Needed: the locating pin of a robot gripper, 1,200 a year. It stands in a panel's hole until a fixture's pin meets it tip to tip and pushes it back 50 mm. Datum: the outer face of the guide plate.

- Tip 72 mm ahead of the datum when out.
- Guide: 13 mm hole, from the datum to 9 mm behind it. It must bear on the full diameter over the whole stroke.
- Foot: centred in a 12.97 mm recess, 9 to 12 mm behind the datum, and held by an M5 screw that reaches 9.4 mm into it.
- Panel hole: 13 mm, up to 2.5 mm off centre on entry, finally 20 to 25 mm behind the tip.
- Fixture pin: 120° point, 5 mm across.
- Loads: 200 N sideways up to 54 mm ahead of the datum; 111 N along the axis.
- Steel panels rub on it, in dust.

Panels and guide both wear this pin, so it is 16MnCr5, turned, case hardened over its whole length and ground. The core stays tough.

The shank is 12.95 mm, which leaves 0.05 mm in the guide and in the panel's hole. Length is 72 + 9 + 3 = 84 mm. Bending at the guide is 200 x 54 / 213 mm³ = 51 MPa, low for this steel.

The taper runs 10° a side over 18 mm, down to 6.6 mm, and so catches a hole 3.2 mm off centre. Pushed back 50 mm, the pin still stands 22 mm out, so the taper stays 4 mm clear of the guide. A 120° dimple, 5 mm across, takes the fixture's point. The 0.8 mm rim round it has its outer edge rounded to 0.4 mm, because it meets the panel first.

The foot has a 0.5 mm chamfer to enter its recess and an M5 thread 12 mm deep.

The model, in CadQuery:

```python
"""Pin: z = 0 at its tip, +z toward its foot; with the pin out, the datum is at z = 72."""

from math import radians, tan
import cadquery as cq

LEAD_IN = 0.5  # chamfer on the pin's foot
M5 = 5
M5_CORE = 4.2
THREAD_DEPTH, CORE_DEPTH = 12, 15  # of the M5 hole in the pin's foot
DRILL_POINT = 140
PLATE_T = 6
SPIGOT_L = 3
GUIDE, GUIDE_L = 13, PLATE_T + SPIGOT_L  # the hole runs through the plate and the spigot behind it; its square outer edge scrapes the pin
SEAT_DEPTH = 3
PIN_D, PIN_OUT = GUIDE - 0.05, 72
PIN_L = PIN_OUT + GUIDE_L + SEAT_DEPTH
TAPER_L, TAPER_ANGLE = 18, 10
TIP_D = PIN_D - 2 * TAPER_L * tan(radians(TAPER_ANGLE))
TIP_R = 0.4  # rounds the rim that meets the panel
DIMPLE_D, DIMPLE_ANGLE = 5, 120  # takes the point of a NAAMS locating pin
DIMPLE_DEPTH = DIMPLE_D / 2 / tan(radians(DIMPLE_ANGLE / 2))


def tapped_hole():
    """The room of a blind M5 hole, from z = 0 down."""
    point = M5_CORE / 2 / tan(radians(DRILL_POINT / 2))
    return (
        cq.Workplane("XZ")
        .polyline([(0, 0), (0, -CORE_DEPTH - point), (M5_CORE / 2, -CORE_DEPTH), (M5_CORE / 2, -THREAD_DEPTH),
                   (M5 / 2, -THREAD_DEPTH), (M5 / 2, 0)])
        .close()
        .revolve(360, (0, 0, 0), (0, 1, 0))
    )


tapped = tapped_hole()
pin = (
    cq.Workplane("XZ")
    .polyline([(0, DIMPLE_DEPTH), (DIMPLE_D / 2, 0), (TIP_D / 2, 0), (PIN_D / 2, TAPER_L), (PIN_D / 2, PIN_L), (0, PIN_L)])
    .close()
    .revolve(360, (0, 0, 0), (0, 1, 0))
    .faces("<Z").edges(cq.selectors.RadiusNthSelector(-1)).fillet(TIP_R)
    .faces(">Z").edges().chamfer(LEAD_IN)
    .cut(tapped.translate((0, 0, PIN_L)))
)

result = pin
```
